- Flexible cover between the palm skin and the moving thumb of a prosthetic hand; keeps crumbs out of the thumb's drive.
- Datum: the thumb's base pivot, which lies 9.5 mm outward from an upright swing axis.
- Thumb end: a round-bottomed groove 2 mm wide and 0.7 mm deep runs round the thumb's housing, 31.2 mm along it from the pivot. The housing is about 21.5 × 22 mm there.
- A 3 mm thick link passes under the groove on the thumb's inner side and must stay free.
- Palm end: bonded to the outside of a rubber skin, round the thumb's opening.
- Below the skin, the cover passes round the ear of the wrist plate, which lies 15.5 to 21.5 mm under the pivot. The ear reaches 6.4 mm from the swing axis, and 3.4 mm from the middle of a 3 mm stop pin, which stands in it 9.9 mm from that axis and ends 9.5 mm under the pivot. The cover must clear both.
- Motion: the thumb bends through 60° and swings through 68°.
- With the thumb wide open, the crotch between thumb and palm asks 41 mm of cover.
- The thumb's motor should spend little force on stretching it.
- 600 a year.

The cover must pay out by folding, because stretched rubber would work against the motor all day. I press it in chloroprene with a 1 mm wall and mould in six tucks, each 1.5 mm wide. Four of them cross the crotch, up to 3.6 mm deep, which gives 47 mm of rubber where the open thumb asks 41. On the outer side, where the path changes less, they run shallower.

At the thumb end an inner bead 2 mm wide snaps into the housing's groove. It is made 0.1 mm tight all round, so it sits stretched. A 4.4 mm gap in the bead lets the link pass. Outside it a cuff 4.2 mm wide and 0.6 mm high thickens the edge that gets pulled when the boot is fitted.

At the palm end the wall turns in as a flange 2.5 mm wide and 1 mm thick, which gives the bond a surface instead of an edge. Below the skin there is nothing to bond to: there the edge is free, and is cut 0.4 mm clear of the wrist plate's outline.

The model, in build123d:

```python
"""Thumb boot. The folds round the thumb of the gaiter, the palm's rubber skin: moulded by themselves and bonded on by a flange.

It is drawn in its place on the hand: z is up, and the origin lies on the wrist's axis, at the foot of the wrist plug.
The thumb's base pivot is at (-20.6, 24.1, 41), and the thumb leans 22.5 degrees outward.
"""

import math
from bisect import bisect
from functools import cache
from itertools import accumulate
from build123d import *
from build123d.topology.utils import BRepOffsetAPI_ThruSections

DRAFT = 1
PALM_ROWS = [
    (25.6, -22.6, 22.8, -22.8, 20.5, 2.0, 2.0),
    (30, -26.5, 26.3, -23.3, 19.5, 2.1, 2.3),
    (38, -31.5, 31, -24.2, 17.8, 2.4, 2.8),
    (50, -35, 35.5, -25.5, 16.5, 2.6, 3.4),
    (65, -36.8, 39.2, -26.4, 15.5, 2.7, 3.8),
    (80, -37.6, 42, -26.4, 15.2, 2.7, 4),
    (95, -38, 44.2, -25.4, 15.2, 2.7, 4),
    (110, -38.2, 45.6, -24, 15.2, 2.7, 4),
]
PALM_SEAM, BACK_SKEW, PALM_SKEW = -4, -0.16, 0.12
GAITER_WALL = 1.25
GAITER_TOP = [(-45, 101.4), (-28, 102.2), (-7, 103.4, 60), (16, 101.2, 60), (30, 96.6, 30), (52, 93)]
SHOULDER = 2.2
GAITER_FOOT = 25.8
PLATE_Z, PLATE_D = (18, 19.5, 21.7, 25.5), (39, 48, 45)
SWING_EAR_R = 6.4
STOP_EAR_R = 3.4
SWING_AT = (-18, 15)
SWING_ANGLE = 16
SWING_RANGE = (-13.5, 54.5)  # from the tripod grip, between index and middle finger, to the key grip
THUMB_PIVOT = (9.5, 41)
THUMB_LEAN = 22.5
BRACKET_W = 11
DETENT_R = 6.8
DETENT_ANGLE = 184
DETENT_BOSS_R = 3.4
STOP_PIN_D = 3
STOP_PIN_L = 12
STOP_PIN_Y = 6
STOP_SCREW = (5.4, 28.4, 6.4)
THUMB_DRIVE_Y = 11.5
THUMB_ROWS = [(20, 1.2, 21.6, 10.8), (33, 1.3, 23, 11.2), (44, 1.6, 24, 11.4), (53, 2.1, 22.6, 10.7), (60, 2.8, 20.6, 9.8), (70, 4, 19.4, 8.8), (81, 5.5, 20.4, 8.4)]  # along, inner, outer, half width
CUFF_Z, CUFF_GROOVE, CUFF_SQUEEZE = 31.2, (3, 0.7), 0.1  # the groove for the boot's bead: span of its rounded cut, which is 2 mm wide at the housing's surface, and depth
THUMB_LINK_T = 3
BOOT_ROWS = [(-8, 74, -7, 30, 13), (1.5, 73.5, 2.5, 19, 17), (8.5, 68.5, 15.5, 17, 17.5), (12, 66, 27.5, 23, 16.2), (15, 66.4, 35.5, 37.5, 15), (18.6, 68.4, 41, 51, 13.8), (21.8, 71.6, 44.9, 62.1, 12.8)]
BOOT_WALL = 1
BOOT_LAP = 2.5
FOLD_W = 1.5
FOLDS = [(1.55, 1.55, 115, 0.5), (2.05, 2.05, 95, 0.5), (1.5, 2.5, 0, 1), (2.15, 3.4, 0, 1), (3.4, 4.3, 0, 1), (4.7, 5.1, 0, 0.5)]
FOLD_DEPTH = [(0, 3.6), (50, 3.4), (100, 2.6), (150, 1.3), (190, 1), (260, 1.6), (310, 3), (360, 3.6)]  # round the boot; the crotch has 47 mm of rubber, and the open thumb asks 41
CUFF = (5.72, 12, 4.2, 0.6)  # row, start, width, height


def sin(a):
    return math.sin(math.radians(a))


def cos(a):
    return math.cos(math.radians(a))


def tan(a):
    return math.tan(math.radians(a))


def turned(point, angle, about=(0, 0)):
    """A point of a plane, turned anticlockwise."""
    u, v = point[0] - about[0], point[1] - about[1]
    return about[0] + u * cos(angle) - v * sin(angle), about[1] + u * sin(angle) + v * cos(angle)


def between(rows, x):
    """The row at x, on curves that pass through the given rows and never overshoot them."""
    k = min(max(bisect([r[0] for r in rows], x) - 1, 0), len(rows) - 2)
    rate = lambda i, j: (rows[i + 1][j] - rows[i][j]) / (rows[i + 1][0] - rows[i][0])

    def slope(i, j):
        p, q = rate(max(i - 1, 0), j), rate(min(i, len(rows) - 2), j)
        return 2 * p * q / (p + q) if p * q > 0 else 0

    h = rows[k + 1][0] - rows[k][0]
    t = min(max((x - rows[k][0]) / h, 0), 1)
    return [(1 + 2 * t) * (1 - t) ** 2 * rows[k][j] + t * (1 - t) ** 2 * h * slope(k, j) + t * t * (3 - 2 * t) * rows[k + 1][j] + t * t * (t - 1) * h * slope(k + 1, j) for j in range(1, len(rows[0]))]


def ease(x, start, end):
    t = min(max((x - start) / (end - start), 0), 1)
    return t * t * (3 - 2 * t)


def steps(start, end, count):
    return [start + (end - start) * k / (count - 1) for k in range(count)]


def outline(*corners):
    """A face through corners (u, v) or (u, v, fillet radius)."""
    points, ends, edges = [Vector(*c[:2]) for c in corners], [], []
    for k, (p, corner) in enumerate(zip(points, corners)):
        a, b = (points[k - 1] - p).normalized(), (points[(k + 1) % len(points)] - p).normalized()
        r, half = corner[2] if len(corner) > 2 else 0, a.get_angle(b) / 2
        ends.append((p + a * (r / tan(half)), p + (a + b).normalized() * (r / sin(half) - r), p + b * (r / tan(half))) if r else (p, None, p))
    for (start, middle, end), following in zip(ends, ends[1:] + ends[:1]):
        if middle is not None:
            edges.append(Edge.make_three_point_arc(start, middle, end))
        if (following[0] - end).length > 1e-6:
            edges.append(Edge.make_line(end, following[0]))
    face = Face(Wire(edges))
    return face if face.normal_at().Z > 0 else -face


def wrapped(*circles):
    """A face wrapped anticlockwise round circles (u, v, radius), as a belt is; a negative radius lies outside it."""
    lines, edges = [], []
    for (u, v, r), (p, q, s) in zip(circles, circles[1:] + circles[:1]):
        way = math.degrees(math.atan2(q - v, p - u) - math.asin((s - r) / math.hypot(p - u, q - v)))
        lines.append((Vector(u + r * sin(way), v - r * cos(way)), Vector(p + s * sin(way), q - s * cos(way)), way))
    for (u, v, r), before, after in zip(circles, lines[-1:] + lines, lines):
        if r:
            way = before[2] + math.copysign((math.copysign(1, r) * (after[2] - before[2])) % 360 / 2, r)
            edges.append(Edge.make_three_point_arc(before[1], (u + r * sin(way), v - r * cos(way)), after[0]))
        edges.append(Edge.make_line(after[0], after[1]))
    return Face(Wire(edges))


def upright(at, d, start, end):
    """A round along z through (x, y)."""
    return Solid.make_cylinder(d / 2, abs(end - start), Plane((*at, min(start, end))))


def smooth(points, closed=False):
    return Edge.make_spline(points, periodic=closed, parameters=list(range(len(points) + closed)))


def lofted(rings, closed=True):
    """A solid through rings of points; open rings are shut by a straight line."""
    skin = BRepOffsetAPI_ThruSections(True)
    skin.CheckCompatibility(False)  # the rings are in step already; matching them anew twists a bent loft
    skin.SetMaxDegree(4)
    for r in rings:
        skin.AddWire(Wire([smooth(r, True)] if closed else [smooth(r), Edge.make_line(r[-1], r[0])]).wrapped)
    return Compound.cast(skin.Shape()).solid()


def along(points, fractions):
    """Points at the given fractions of a finely divided line."""
    run = [0, *accumulate((b - a).length for a, b in zip(points, points[1:]))]
    spots = [(min(bisect(run, f * run[-1]), len(run) - 1) - 1, f * run[-1]) for f in fractions]
    return [points[i] + (points[i + 1] - points[i]) * ((s - run[i]) / (run[i + 1] - run[i])) for i, s in spots]


def full(angle, n):
    """A point of a superellipse: n = 2 is a circle, 4 nearly a square."""
    r = (abs(cos(angle)) ** n + abs(sin(angle)) ** n) ** (-1 / n)
    return r * cos(angle), r * sin(angle)


def arch(z, y0, y1, high, n, side):
    """Half a section at z, from y0 to y1 on the plane x = 0, with draft on both flanks."""
    fine = []
    for angle in steps(0, 180, 121):
        u, v = full(angle, n)
        fine.append(Vector(side * high * v, (y0 + y1) / 2 + u * ((y1 - y0) / 2 - tan(2 * DRAFT) * high * v), z))
    return along(fine, steps(0, 1, 15))


def half_body(rows, side, n=2.5, dome=0, heel=0, count=16):
    """One half of a limb through rows (z, y0, y1, half width); dome and heel round off its two ends."""
    z0, z1, rings = rows[0][0], rows[-1][0], []
    cap = [(1 - cos(a), sin(a)) for a in (10, 24, 38, 52, 66, 79)]
    stations = [(z0 + heel * d, f) for d, f in cap if heel] + [(z, 1) for z in steps(z0 + heel, z1 - dome, count)] + [(z1 - dome * d, f) for d, f in cap[::-1] if dome]
    for z, f in stations:
        y0, y1, half = between(rows, z)
        rings.append(arch(z, (y0 + y1) / 2 - (y1 - y0) / 2 * f, (y0 + y1) / 2 + (y1 - y0) / 2 * f, half * f, n, side))
    return lofted(rings, closed=False)


def ridge(spots, width, height, n=3):
    """A rounded rib over spots (point, outward normal) of a surface; its ends run out round."""
    rings, last = [], len(spots) - 1
    for k, (p, out) in enumerate(spots):
        way = (spots[min(k + 1, last)][0] - spots[max(k - 1, 0)][0]).normalized()
        across = out.cross(way).normalized()
        out, f = way.cross(across), 0.45 if k in (0, last) else 1
        rings.append([p + across * (u * width / 2 * f) + out * ((v * (height + 0.4) * f) - 0.4) for u, v in (full(a, n) for a in steps(-90, 240, 12))])
    return lofted(rings)


@cache
def palm_line(z, grow, side):
    """The back (side -1) or the palm (side 1) at height z, from the little-finger side to the thumb side, grown outward."""
    def plain(z):
        x0, x1, back, palm, n_back, n_palm = between(PALM_ROWS, z)
        deep, n, skew = (palm, n_palm, PALM_SKEW) if side > 0 else (back, n_back, BACK_SKEW)
        skew *= ease(z, 25, 90)
        lean = tan(1.5 * DRAFT) * max(deep - PALM_SEAM, 0)
        return [Vector((x0 + x1) / 2 + u * ((x1 - x0) / 2 - lean * v * (1 - v)), PALM_SEAM + v * (deep - PALM_SEAM) * (1 + skew * u), z) for u, v in (full(a, n) for a in steps(0, 180, 91))]

    low, high = max(z - 1, PALM_ROWS[0][0]), min(max(z, PALM_ROWS[0][0]) + 1, PALM_ROWS[-1][0])
    here, below, above, line = plain(z), plain(low), plain(high), []
    for k, p in enumerate(here):
        way = here[k + 1] - here[k - 1] if 0 < k < 90 else Vector(0, side if k == 0 else -side)
        out = Vector(way.Y, -way.X).normalized() * side
        line.append(p + out * (grow * math.hypot(1, (above[k] - below[k]).dot(out) / (high - low))))
    return line


def shoulder(p):
    """The gaiter rounds in toward the fingers."""
    return p - Vector(0, SHOULDER * ease(p.Z - between(GAITER_TOP, p.X)[0], -7, 5) * ease(p.Y, 2, 12))


@cache
def palm_body(grow):
    """The whole hand as a solid, without fingers and thumb."""
    rings = []
    for z in steps(PALM_ROWS[0][0] - 0.6 / (1 + grow), PALM_ROWS[-1][0] - grow, 26):
        palm, back = (along(palm_line(z, grow, side), steps(0, 1, 37)) for side in (1, -1))
        ring = [shoulder(p) for p in palm] + back[-2:0:-1]
        rings.append(ring[54:] + ring[:54])
    return lofted(rings)


def boot_spot(row, angle, grow=0.0):
    """A point on the boot round the thumb's root: row counts along it, angle runs round it from the crotch."""
    y0, z0, y1, z1, half = between([(k, *r) for k, r in enumerate(BOOT_ROWS)], row)
    span = Vector(0, y0 - y1, z0 - z1)
    u, v = full(angle, 2.4)
    return Vector(v * (half + grow), (y0 + y1) / 2, (z0 + z1) / 2) + span.normalized() * (u * (span.length / 2 + grow))


def boot_normal(row, angle):
    out = (boot_spot(row, angle + 1) - boot_spot(row, angle - 1)).cross(boot_spot(row + 0.02, angle) - boot_spot(row - 0.02, angle)).normalized()
    return out if out.dot(boot_spot(row, angle, 1) - boot_spot(row, angle)) > 0 else -out


@cache
def boot_body(grow):
    rows = steps(-0.05 * grow, len(BOOT_ROWS) - 1, 19)
    slant = lambda row, a: max(boot_normal(row, a).dot(boot_spot(row, a, 1) - boot_spot(row, a)) / 0.95, 0.4)  # keeps the wall even where the boot flares
    rings = [[boot_spot(row, a, grow / min(slant(row, a), 1)) for a in steps(0, 345, 24)] for row in rows]
    rings[-1] = [p - Vector(0, sin(THUMB_LEAN), cos(THUMB_LEAN)) * (0.2 * grow) for p in rings[-1]]
    return swing() * lofted(rings)


def boot_cuff():
    row, start, width, height = CUFF
    return swing() * ridge([(boot_spot(row, a), boot_normal(row, a)) for a in steps(start, 360 - start, 41)], width, height)


def boot_fold(crotch, flank, start, share, grow=0.0):
    """The hollow of a fold, or grown by the wall the roll that it makes inside; it runs out on the thumb's knuckle."""
    rings, angles = [], steps(start, 360 - start, 25) if start else steps(-171, 171, 58)
    row_at = lambda a: crotch + (flank - crotch) * ease(abs(a), 0, 80)
    for k, a in enumerate(angles):
        p, out = boot_spot(row_at(a), a), boot_normal(row_at(a), a)
        way = (boot_spot(row_at(a + 1), a + 1) - boot_spot(row_at(a - 1), a - 1)).normalized()
        side = out.cross(way).normalized()
        deep = between(FOLD_DEPTH, a % 360)[0] * (1 + (share - 1) * ease(abs(a), 15, 60)) * (0.3 + 0.7 * ease(min(k, len(angles) - 1 - k), 0, 4))
        rings.append([p + side * (cos(t) * (FOLD_W / 2 + grow)) + out * (sin(t) * (deep + 0.3 + grow) + 0.3) for t in steps(90, 420, 12)])
    return swing() * lofted(rings)


def heading(a, b):
    return math.degrees(math.atan2(b[1] - a[1], b[0] - a[0]))


def swing():
    return Pos(*SWING_AT, 0) * Rot(0, 0, SWING_ANGLE)


def on_plate(point, angle=0):
    """A point of the bracket, swung by an angle, in the plan of the hand."""
    x, y = turned(point, SWING_ANGLE + angle)
    return SWING_AT[0] + x, SWING_AT[1] + y


def thumb():
    return swing() * Pos(0, *THUMB_PIVOT) * Rot(-THUMB_LEAN, 0, 0)


DETENT_AT, STOP_AT = turned((0, DETENT_R), DETENT_ANGLE), (STOP_SCREW[2] + STOP_PIN_D / 2, STOP_PIN_Y)
STOP_PIN = on_plate(STOP_AT, SWING_RANGE[0])
SIDES = (-1, 1)  # thumb side, little-finger side


def plate_plan(d, grow=0.0):
    """The wrist plate with its ear for the thumb's shaft and stop."""
    disc, ears, r = (0, 0, d / 2 + grow), [(*STOP_PIN, STOP_EAR_R + grow), (*SWING_AT, SWING_EAR_R + grow)], 3.2

    def hollow(ear, way):
        a, b, c = disc[2] + r + 0.01, ear[2] + r + 0.01, math.hypot(*ear[:2])
        return (*turned((a, 0), heading(disc, ear) + way * math.degrees(math.acos((a * a + c * c - b * b) / (2 * a * c)))), -r)

    return wrapped(disc, hollow(ears[0], -1), *ears, hollow(ears[1], 1))


def blister(grow, top, foot=PLATE_Z[-1]):
    """Room in the gaiter's skirt for the tail of the thumb bracket."""
    return Solid.extrude(Plane.XY.offset(foot) * wrapped((*SWING_AT, BRACKET_W / 2 + grow), (*on_plate(DETENT_AT, SWING_RANGE[0]), DETENT_BOSS_R + grow)), (0, 0, top - foot))


def stop_pin_room():
    (x, y), room, top = STOP_PIN, STOP_PIN_D / 2 + 1.1, PLATE_Z[1] + STOP_PIN_L + 0.6
    return Solid.extrude(Plane.XY.offset(PLATE_Z[1]) * outline((x + room, y + room, 2), (x - room, y + room), (x - room, y - 2 * room), (x + room, y - 2 * room)), (0, 0, top - PLATE_Z[1]))


def boot_outer():
    with BuildPart() as outer:
        add([boot_body(0), boot_cuff()])
        for cut in (*(boot_fold(*fold) for fold in FOLDS), palm_body(GAITER_WALL), blister(0.3 + GAITER_WALL, 36, 0), stop_pin_room(), Solid.extrude(plate_plan(PLATE_D[1], 0.4), (0, 0, GAITER_FOOT))):
            add(cut, mode=Mode.SUBTRACT)
    return outer.part


def cuff_bead():
    """It fills the cuff's mouth and is stretched into the housing's groove, clear of the link"""
    with BuildPart() as bead:
        add(upright((0, THUMB_DRIVE_Y), 32, CUFF_Z - CUFF_GROOVE[0] / 3, CUFF_Z + CUFF_GROOVE[0] / 3))
        add([thumb_waist(side, CUFF_SQUEEZE) for side in SIDES], mode=Mode.SUBTRACT)
        with Locations((0, 0.4, CUFF_Z)):
            Box(THUMB_LINK_T + 1.4, 8, 8, align=(Align.CENTER, Align.MIN, Align.CENTER), mode=Mode.SUBTRACT)
    return thumb() * bead.part


def boot_room():
    """The hollow, less the folds, the cuff's bead and the flange that lies on the gaiter"""
    with BuildPart() as room:
        add(boot_body(-BOOT_WALL))
        for cut in (palm_body(GAITER_WALL + BOOT_WALL) - boot_body(-BOOT_WALL - BOOT_LAP), *(boot_fold(*fold, BOOT_WALL) for fold in FOLDS), cuff_bead()):
            add(cut, mode=Mode.SUBTRACT)
    return room.part


def thumb_waist(side, less=0.0):
    """Half of the housing at the groove for the boot's bead."""
    (width, depth), (y0, y1, half) = CUFF_GROOVE, between(THUMB_ROWS, CUFF_Z)
    return half_body([(CUFF_Z + way * width / 2, y0 + d + less, y1 - d - less, half - d - less) for way, d in ((-1, -0.5), (0, depth), (1, -0.5))], side, n=2.4, count=9)


with BuildPart() as boot:
    add(boot_outer())
    add(boot_room(), mode=Mode.SUBTRACT)

result = boot.part
```
